Under the seat cushion of a therapy couch lies a base that foam and cover are fixed to. The finished cushion is 538 mm long and 560 mm wide, with a recess for the calves in its front edge, 360 mm wide and 115 mm deep; the cover is 1 mm thick and wraps under the base. It rests on two cross tubes 30 mm wide, 145 and 430 mm behind the front edge, and is held by M6 screws from below, 195 mm either side of the middle of each tube. A patient loads it with up to 1,350 N. The cushion must come off and go back many times. Thirty a year.

Foam wants glue and the cover wants staples, which points to wood. The base is 12 mm plywood. If the whole 1,350 N sat on a line midway between the tubes, 285 mm apart, it would bend the board with 96 N m, and over 558 mm of width that is 7 MPa.

The outline follows the cushion, 1 mm smaller all round for the cover: 536 x 558 mm, with a recess 362 mm wide. The recess ends 29 mm before the axis of the front tube, so it takes nothing from the loaded span. Its inner corners have a radius of 31 mm and the outer ones 19 mm, round which the cover can be drawn without tearing. A laser cuts all of this without a template.

Wood screws would wear out with repeated removal. Four 8 mm holes take steel tee nuts from above instead.

The model, in CadQuery:

```python
"""Seat board. Its underside lies on z = 0; x runs to the rear, and x = 0 is 250 mm behind the finished cushion's front edge."""

import cadquery as cq

SIDES = (-1, 1)
SEAT_CROSS_X = (-105, 180)
SEAT_SCREW_Y = 195
BOARD = 12
SKIN = 1
PAD_R = 20
COUCH_HALF = 280
SEAT_X = (-250, 288)
NOTCH_HALF, NOTCH_DEPTH, NOTCH_R = 180, 115, 30

TEE_NUT_HOLE = 8
SEAT_SCREWS = [(x, side * SEAT_SCREW_Y) for x in SEAT_CROSS_X for side in SIDES]

# The board lies one skin inside the finished cushion
x0, x1, half = SEAT_X[0] + SKIN, SEAT_X[1] - SKIN, COUCH_HALF - SKIN

# room for the calves
notch = (
    cq.Workplane("XY")
    .center(x0, 0)
    .rect(2 * NOTCH_DEPTH, 2 * (NOTCH_HALF + SKIN))
    .extrude(BOARD)
    .edges("|Z")
    .fillet(NOTCH_R + SKIN)
)

board = (
    cq.Workplane("XY")
    .center((x0 + x1) / 2, 0)
    .rect(x1 - x0, 2 * half)
    .extrude(BOARD)
    .cut(notch)
    .edges("|Z and (<X or >X)")
    .fillet(PAD_R - SKIN)
)

board = (
    board.faces(">Z")
    .workplane(origin=(0, 0, 0))
    .pushPoints(SEAT_SCREWS)
    .hole(TEE_NUT_HOLE)
)

result = board
```
